- Lines up a small camera gearmotor with its pinion, and supports the pinion at both ends.
- Datum: motor's face. The motor has a 7.98 mm pilot, 1.5 long.
- It sits in a 10 mm hole through a 3 mm plate that lies on the datum.
- Pinion: ball bearing 8 mm outside, from 1.6 to 3.6; teeth 7.04 across, up to 7.3; tip journal 2.46 across, from there to 8.7, with a 0.15 chamfer at its end.
- The pinion goes in from the motor's side.
- The mating gear comes within 2.7 mm of the pinion's axis, from 4.1 to 7.6.
- Load on the tip about 30 N, at 24 rpm, without an oil supply.
- One per camera, 120 a year.

Motor pilot and pinion bearing share the same 8 mm bore, so one turning operation puts them in line. Beyond it the bore narrows to 7.4, which stops the bearing and still lets the teeth pass. The end wall, 1.2 thick, has a 2.5 mm hole in which the pinion's tip turns. The tip's chamfer leaves 1.05 of that to bear, so the pressure is 30 / (2.46 × 1.05) = 11.6 MPa. Phosphor bronze carries that at 24 rpm if the hole is greased at assembly, so the whole cage is made of it and needs no separate bush.

The outside is 9.99, set in the plate's 10 mm hole with retaining compound. A press at 10.02 would close the thin cage's 7.99 bore by about 0.014, to 7.976: the motor's pilot would no longer slide in, and the bearing would sit 0.024 tight and lose its play. Without the press the bore stays at 7.99, which gives the pilot 0.01 of play and holds the bearing 0.01 tight. The compound is kept out of the bore, and the cage's open side is turned to the big gear before it sets. An 11 mm shoulder rests on the plate's far side and sets the depth.

On the side of the big gear the cage is milled away to 2.4 mm from the axis, from 3.3 to its end. That leaves 0.3 mm to the gear's tips, and about 1.1 mm of metal beside the tip's hole.

The part in build123d (millimetres):

```python
"""Pinion cage."""

from functools import cache
from build123d import *

SEAT = 0.02
ROLL_MOTOR_X = -34
ROLL_PLATE_T = 3
CAGE_D = 10
CAGE_BEARING_X = (-32.4, -30.4)
CAGE_WINDOW_X = -30.7
CAGE_END = (-26.5, -25.3)
PINION_TIP_D = 2.5
X, Y, Z = Vector(1, 0, 0), Vector(0, 1, 0), Vector(0, 0, 1)
CUT = Mode.SUBTRACT


def on(side, level, *points):
    """Places on the face that looks toward side ("+y"), their z out of it. Points are (y, z), (x, z) or (x, y)."""
    k = "xyz".index(side[1])
    out = (X, Y, Z)[k] * (1 if side[0] == "+" else -1)
    return [Plane((*p[:k], level, *p[k:]), Y if k == 0 else X, out).location for p in points or [(0, 0)]]


def rect(a0, a1, b0, b1, r=0):
    return outline((a0, b0, r), (a1, b0, r), (a1, b1, r), (a0, b1, r))


def outline(*corners):
    """A polygon; a third number rounds that corner."""
    area = sum(p[0] * q[1] - q[0] * p[1] for p, q in zip(corners, corners[1:] + corners[:1]))
    with BuildSketch(mode=Mode.PRIVATE) as s:
        Polygon(*[c[:2] for c in corners[::1 if area > 0 else -1]], align=None)
        for c in corners:
            if len(c) > 2 and c[2]:
                fillet(s.vertices().sort_by_distance((*c[:2], 0))[0], c[2])
    return s.sketch


def slab(sketch, axis, start, end, mode=Mode.ADD):
    """Extrudes a sketch of (y, z), (x, z) or (x, y) along the remaining axis."""
    plane = {"x": Plane.YZ.offset(start), "y": Plane.XZ.offset(-start), "z": Plane.XY.offset(start)}[axis]
    extrude([plane * face for face in sketch.faces()], end - start, dir=(X, Y, Z)["xyz".index(axis)], mode=mode)


def spin(*profile, at=(Location(),), mode=Mode.ADD):
    """Revolves a profile of (radius, z) about the z of each place."""
    solid = revolve(Plane.XZ * outline(*profile), Axis.Z, mode=Mode.PRIVATE).solid()
    add([place * solid for place in at], mode=mode)


def stepped(start, steps, lead):
    """Half the section of diameters (d, to z) in a row, chamfered by lead at both ends (negative for a bore)."""
    points = []
    for d, end in steps:
        points += [(d / 2, start), (d / 2, end)]
        start = end
    (r0, z0), (r1, z1) = points[0], points[-1]
    if lead:
        points = [(r0 - lead, z0), (r0, z0 + abs(lead)), *points[1:-1], (r1, z1 - abs(lead)), (r1 - lead, z1)]
    return [(0, z0), *points, (0, z1)]


def shaft(start, *steps, lead=0.3, at=(Location(),)):
    spin(*stepped(start, steps, lead), at=at)


def bore(at, *steps, lead=0.0):
    """Stepped holes (d, to depth) into the faces at these places, their mouths chamfered by lead."""
    points = [(r, -z) for r, z in stepped(0, steps, 0)]
    if lead:
        points[1:2] = [(points[1][0] + lead, 0), (points[1][0], -lead)]
    spin(*points, at=at, mode=CUT)


@cache
def make_pinion_cage():
    """One bore centres the roll motor and the pinion's bearing; the side toward the roll gear is cut away.
    The motor's face lies at z = -34, and the cage runs from it toward +z."""
    with BuildPart() as p:
        shaft(ROLL_MOTOR_X + 0.1, (CAGE_D - SEAT / 2, ROLL_MOTOR_X + ROLL_PLATE_T), (CAGE_D + 1, CAGE_END[1]), lead=0.2)  # loose in the plate, for retaining compound: a press would close the bore
        bore(on("-z", ROLL_MOTOR_X), (8 - SEAT / 2, CAGE_BEARING_X[1] - ROLL_MOTOR_X), (7.4, CAGE_END[0] - ROLL_MOTOR_X), (PINION_TIP_D, CAGE_END[1] - ROLL_MOTOR_X), lead=0.3)
        slab(rect(-6, -2.4, -6, 6), "z", CAGE_WINDOW_X, CAGE_END[1], CUT)
    return p.part


result = make_pinion_cage()
```
